An arm of a humanoid robot hangs on a rotary drive, and this part ties that drive to the torso's front and rear plates; 200 are needed a year, for indoor use. Count from the drive's axis at its mounting face. The drive has a 72 mm nose, 9.6 mm long, and takes six M4 × 10 screws, which enter it by 6 mm, on an 84 mm circle with one of them straight above the axis. The arm's bracket turns from 10 mm in front of the face outward. The plates' inner faces are 56 mm before and behind the axis and end about 23 mm above it. Each has M4 screw holes at heights -36, -12 and 12 mm and 4 mm dowels, 6 mm proud, at -24 and 0, all 4.5 mm in front of the face. The worst loads are 165 N m about the axis or, with the arm out sideways, 250 N downward and 148 N m of bending.

The sideways arm decides the joint. Each edge takes half of 148 N m on two dowels 24 mm apart: 74 / 0.024 = 3.1 kN a pin. That is 245 MPa in a 4 mm hardened pin and 129 MPa on its 6 mm of hole, which 7075-T6 bears.

The plate is 9 mm thick, which leaves 1 mm to the turning bracket. The screw heads are sunk 5 mm for the same reason. Its side edges run from 44 mm below the axis to 22 mm above, where the torso plates end. Beyond that it only has to surround the screw circle, so it narrows toward top and bottom and saves weight.

It is milled in two set-ups and anodised. The dowel holes are reamed together with the torso plates, in which the dowels are pressed; a piloted reamer then opens those in this part to 4.02 mm, so that it slides onto the dowels. Three M4 threads an edge clamp the joint.

The part in build123d (millimetres):

```python
"""Shoulder bulkhead."""

import math
from typing import NamedTuple
from build123d import *

SHOULDER_Z = 524
X, Y, Z = Vector(1, 0, 0), Vector(0, 1, 0), Vector(0, 0, 1)
LEAD = 0.4  # lead-in chamfer of seats and spigots
SLIP = 0.04
PUSH = 0.02  # added to the reamed hole that a dowel is pushed into
PITCH = {2.5: 0.45, 3: 0.5, 4: 0.7, 5: 0.8, 6: 1, 8: 1.25}
CLEAR = {2.5: 2.9, 3: 3.4, 4: 4.5, 5: 5.5, 6: 6.6, 8: 9}
HEAD = {2.5: 4.5, 3: 5.5, 4: 7, 5: 8.5, 6: 10, 8: 13}  # ISO 4762
CENTRE = [(0, 0)]


def facing(origin, normal, across=None):
    """A plane at a point of a link, looking along normal."""
    return Plane(origin, x_dir=across or (Y if abs(Vector(normal).X) > 0.9 else X), z_dir=normal)


def polar(radius, angle):
    return radius * math.cos(math.radians(angle)), radius * math.sin(math.radians(angle))


def circle_of(count, radius, start=0.0):
    return [polar(radius, start + 360 * k / count) for k in range(count)]


def both(*spots):
    """The spots and their mirror images, as one way round."""
    return [*spots, *((-s[0], *s[1:]) for s in reversed(spots) if s[0])]


def rounded(corners):
    """A face within corners (u, v) or (u, v, radius)."""
    points, arcs = [Vector(c[0], c[1]) for c in corners], []
    for k, (p, corner) in enumerate(zip(points, corners)):
        a, b = (points[k - 1] - p).normalized(), (points[(k + 1) % len(points)] - p).normalized()
        r, half = (*corner, 0)[2], math.acos(max(-1, a.dot(b))) / 2
        arcs.append((p + a * (r / math.tan(half)), p + (a + b).normalized() * (r / math.sin(half) - r), p + b * (r / math.tan(half))) if r else (p, p, p))
    return linked(arcs)


def linked(arcs):
    """A face within three-point arcs, with straights where they don't meet."""
    edges = []
    for k, (start, middle, end) in enumerate(arcs):
        if (start - arcs[k - 1][2]).length > 1e-5:
            edges.append(Edge.make_line(arcs[k - 1][2], start))
        if (end - start).length > 1e-5:
            edges.append(Edge.make_three_point_arc(start, middle, end))
    return Face(Wire(edges))


def prism(face, axis, start, end):
    """The face drawn out from start to end along "x" (it lies in y, z), "y" (in x, z) or "z" (in x, y)."""
    plane, way = {"x": (Plane.YZ, X), "y": (Plane.XZ, Y), "z": (Plane.XY, Z)}[axis]
    return Solid.extrude(Pos(way * start) * plane.location * face, way * (end - start))


def pad(face, axis, start, end):
    """Extrudes a sketch onto the piece that is being built."""
    add(prism(face, axis, start, end))


def rods(plane, spots, d, top, bottom):
    return [Solid.make_cylinder(d / 2, top - bottom, Plane(plane.from_local_coords((u, v, bottom)), plane.x_dir, plane.z_dir)) for u, v in spots]


def tap(plane, spots, size, depth):
    """Blind threads; the core hole goes three pitches further."""
    add(rods(plane, spots, size, 0, -depth) + rods(plane, spots, size - PITCH[size], 0, -depth - 3 * PITCH[size]), mode=Mode.SUBTRACT)


def counterbore(plane, spots, size, depth, sunk):
    add(rods(plane, spots, CLEAR[size], 0, -depth) + rods(plane, spots, HEAD[size] + 1, 0, -sunk), mode=Mode.SUBTRACT)


def spun(profile, plane=Plane.XY):
    """The solid of a profile (diameter, z), or (diameter, z, chamfer), turned about the plane's normal."""
    corners, points = [Vector(p[0] / 2, 0, p[1]) for p in profile], []
    for k, (p, step) in enumerate(zip(corners, profile)):
        points += [p + (q - p).normalized() * step[2] for q in (corners[k - 1], corners[(k + 1) % len(corners)])] if step[2:] else [p]
    return Solid.revolve(Face(Wire.make_polygon([plane.from_local_coords(p) for p in points])), 360, Axis(plane.origin, plane.z_dir))


def seat(plane, d, depth, spots=CENTRE):
    """Bores with a lead-in."""
    bore = [(0, 0), (d + 2 * LEAD, 0), (d, -LEAD), (d, -depth), (0, -depth)]
    add([spun(bore, Plane(plane.location * Pos(u, v))) for u, v in spots], mode=Mode.SUBTRACT)


FLOAT = 0.2  # end play beside each disc
PIN_PLAY = 0.02
PIN_SEAT = 4.4
BOARD_T, BOARD_LIFT, MAGNET_T = 1.6, 2.5, 2.5
HUB_BOSS = 3  # the rotor hub's boss, which carries its encoder magnet, is so much wider than the shaft
ROTOR_TRACK = 4


class Module(NamedTuple):
    name: str
    gears: str  # the size whose discs and carrier it has
    outside: float  # of the drum
    wall: float  # front wall, with the ring's flange behind it
    web: float  # rotor web and end cap
    nose: float  # spigot round the main bearing
    lip: float  # of the nose, over the main bearing
    main: tuple  # crossed roller bearing: bore, outside, width
    collar: float  # of the flange, behind that bearing
    face: float  # z of the flange's face
    plate: float  # thickness of the link's plate round the nose
    journal: tuple  # shaft bearings: bore, outside, width, name
    front: float  # z of the front one
    seal: tuple  # bore, which is the carrier's outside; outside, which is the ring's bore; width
    needle: tuple  # disc bearings: bore, outside, width, which is the disc's too
    lobes: int  # of a disc, and so the ratio; the ring has one roller more
    ring: tuple  # the rollers' pitch radius, diameter and length
    throw: float
    pins: tuple  # count, diameter, circle, length
    mount: tuple  # count, thread, circle, length of the screws
    thread: float  # in the output flange, between the pins
    cap_thread: float
    stator: tuple  # outside, stack, height of the end turns, lead
    sleeve: float  # the stator's bore
    rotor: float  # outside
    tube: float  # outside of the cable tube
    board: float  # diameter of the driver board
    plug: str  # of each of its two bus sockets
    torque: tuple  # rated and peak at the output, N m, at 85 % efficiency
    grams: tuple  # stack, windings, rotor, main bearing
    outrigger: tuple = ()  # a needle bearing in the nose, round a crank's hub: bore, outside, width

    @property
    def flat(self):
        """From the shaft's axis to the flat that the rotor drives."""
        return 0.45 * self.journal[0]

    @property
    def grip(self):
        """So much of that plate lies under the screws' heads."""
        return self.mount[3] - self.wall

    @property
    def floor(self):
        """Of the drum; the ring's flange lies on it."""
        return self.mount[1] - self.wall

    @property
    def land(self):
        """Lip and ring bear on the main bearing's outer ring from this diameter out."""
        return self.main[1] - 4 * math.ceil((self.main[1] - self.main[0]) / 16)

    @property
    def tip(self):
        """z of the nose's end."""
        return self.main[2] + (0.5 + self.outrigger[2] if self.outrigger else self.lip)

    @property
    def root(self):
        """The blend between the flange and its collar."""
        return 0.5 if self.collar > 2 else 0.2

    @property
    def ring_bore(self):
        """Between the grooves; the discs' teeth clear it."""
        return 2 * max(self.ring[0], self.ring[0] - self.ring[1] / 2 + 2 * self.throw + 0.1)

    @property
    def seal_seat(self):
        """z of the shoulder behind the rollers, which lie between the seal's case and the main bearing."""
        return -self.ring[2] - FLOAT

    @property
    def pilot(self):
        """The next link's bore round the flange."""
        return self.main[0] + SLIP

    @property
    def discs(self):
        """The rear faces of both discs."""
        return [-self.collar - k * (self.needle[2] + FLOAT) for k in (1, 2)]

    @property
    def carrier(self):
        return self.discs[1] - FLOAT

    @property
    def pin_hole(self):
        """In the discs."""
        return self.pins[1] + 2 * self.throw + PIN_PLAY

    @property
    def pin_ends(self):
        return self.carrier - PIN_SEAT, self.carrier - PIN_SEAT + self.pins[3]

    @property
    def tail(self):
        """The cable tube's rear end, with the output encoder's magnet."""
        return self.board_seat - BOARD_T - 0.5 - MAGNET_T

    @property
    def hub(self):
        return self.carrier - self.journal[2]

    @property
    def stack(self):
        return -self.wall - 1 - self.stator[2]

    @property
    def rotor_web(self):
        return self.stack - self.stator[1] - self.stator[2] - 1

    @property
    def rim(self):
        return self.rotor_web - self.web - 1

    @property
    def board_seat(self):
        return self.rim - self.web - BOARD_LIFT

    @property
    def rotor_magnet(self):
        """Bore and outside."""
        return self.journal[0] + HUB_BOSS, self.journal[0] + HUB_BOSS + 2 * ROTOR_TRACK

    @property
    def output_magnet(self):
        return self.tube, round(1.5 * self.tube)

    @property
    def room(self):
        return self.rotor + 1.4

    @property
    def lugs(self):
        return circle_of(4, self.room / 2 + self.cap_thread, 45)

    @property
    def leads(self):
        """Where the three phase leads rise, in a duct outside the rotor, to the board."""
        return [(-self.room / 2 - self.stator[3] / 2 - 0.5, k * (self.stator[3] + 2.2)) for k in (-1, 0, 1)]

    @property
    def board_screws(self):
        return circle_of(3, self.board / 2 - 4)

    @property
    def ways(self):
        return 2 * int(self.plug[-1])

    @property
    def socket(self):
        """x of both sockets' mouths, and their distance from the middle."""
        return {"Micro-Fit 2x3": (4, 19), "Mini-Fit 2x3": (8, 22), "Mini-Fit 2x4": (8, 23)}[self.plug]

    @property
    def pegs(self):
        """The sockets' locating pegs."""
        (x, y), (back, across) = self.socket, (4.6, [0]) if "Micro" in self.plug else (6.6, [way * 2.1 * (self.ways / 2 - 1) for way in (-1, 1)])
        return [(x - back, way * y + step) for way in (1, -1) for step in across]

    @property
    def pin_spots(self):
        return circle_of(self.pins[0], self.pins[2] / 2, 180 / self.pins[0])

    @property
    def output_spots(self):
        return circle_of(self.pins[0], self.pins[2] / 2)

    @property
    def mount_spots(self):
        return circle_of(self.mount[0], self.mount[2] / 2, 180 / self.mount[0])


MEDIUM = Module("Medium", "Medium", outside=98, wall=6, web=2, nose=72, lip=1.6, main=(50, 66, 8), collar=2, face=10, plate=9, journal=(17, 30, 7, "6903"), front=-0.5,
                seal=(50, 62, 5), needle=(22, 28, 8), lobes=39, ring=(29.5, 2.5, 19.8), throw=0.55, pins=(6, 6, 40, 36), mount=(6, 4, 84, 10), thread=5, cap_thread=3,
                stator=(86, 16, 3, 1.6), sleeve=65, rotor=92.6, tube=12, board=87, plug="Mini-Fit 2x3", torque=(55, 165), grams=(175, 110, 125, 80))


def mount_seat(m, plane):
    """In a link: the bore for a module's nose and the holes for its screws. The plane is the module's own."""
    seat(facing(plane.origin, -plane.z_dir), m.nose, m.plate)
    counterbore(plane.offset(m.plate), m.mount_spots, m.mount[1], m.plate, m.plate - m.grip)


SHOULDER_PITCH = facing((136, 0, SHOULDER_Z), X, -Y)
FRAME_Y = 56
FRAME_T = 6


def lowered(plane, by):
    """The same plane, with its place counted from the point "by"."""
    return Plane(plane.origin - Vector(by), plane.x_dir, plane.z_dir)


PLATE_PIN = 4


def edge_holes(screws, pins, pin=PLATE_PIN, origin=(0, 0, 0)):
    """M4 threads and dowel holes in both edges of what stands between the torso's plates; spots are x, z."""
    for way in (1, -1):
        edge = lambda x, z: lowered(facing((x, way * FRAME_Y, z), Y * way), origin)
        for spot in screws:
            tap(edge(*spot), CENTRE, 4, 8)
        for spot in pins:
            seat(edge(*spot), pin + PUSH, FRAME_T + 1)


SHOULDER_EDGE = [(SHOULDER_PITCH.origin.X + MEDIUM.plate / 2, SHOULDER_Z + z) for z in range(-36, 13, 12)]

with BuildPart() as bulkhead:
    pad(rounded(both((30, -52, 20), (FRAME_Y, -44), (FRAME_Y, 22), (26, 50, 30))), "x", 0, MEDIUM.plate)
    mount_seat(MEDIUM, lowered(SHOULDER_PITCH, SHOULDER_PITCH.origin))
    edge_holes(SHOULDER_EDGE[::2], SHOULDER_EDGE[1::2], origin=SHOULDER_PITCH.origin)

result = bulkhead.part
```
